When the tilting front of a car radio is shut, its pivots have up to 0.1 mm of play each way and would rattle. Two of these pieces, one near each upper corner, press the front away from the panel behind it.

- Gap when shut: 2.8 mm, between a flat painted steel plate and a flat plastic pad of 21.3 x 7.3 mm.
- Push when shut: 3 to 4 N each. The motor must close against it.
- The gap opens fully each time a disc is changed.
- Cabin air, -20 to 85 °C.
- It is fitted by hand to the steel plate.
- Needed: 120,000 a year.

A soft block does this with no moving piece. It is microcellular urethane foam, 20 x 6 mm and 4 mm thick, so the 2.8 mm gap squeezes it by 1.2 mm, or 30 %. That is far more than the pivots' play, so the push hardly changes as the play is taken up.

On 120 mm² a push of 3.5 N is 29 kPa, which sets the grade of foam. The push and the foam's lasting set after hot parking are still to be tested.

The outline stays about 0.65 mm inside the pad all round, which allows for placing by hand. Corners have a 1 mm radius. The blocks are cut from self-adhesive strip on a steel-rule die, so they need no mould and no screws.

The part in CadQuery (millimetres):

```python
"""Cushion."""

import cadquery as cq

CUSHION = (20, 6)
CUSHION_T = 4

result = (
    cq.Workplane("XY")
    .rect(*CUSHION)
    .extrude(CUSHION_T)
    .edges("|Z")
    .fillet(1)
)
```
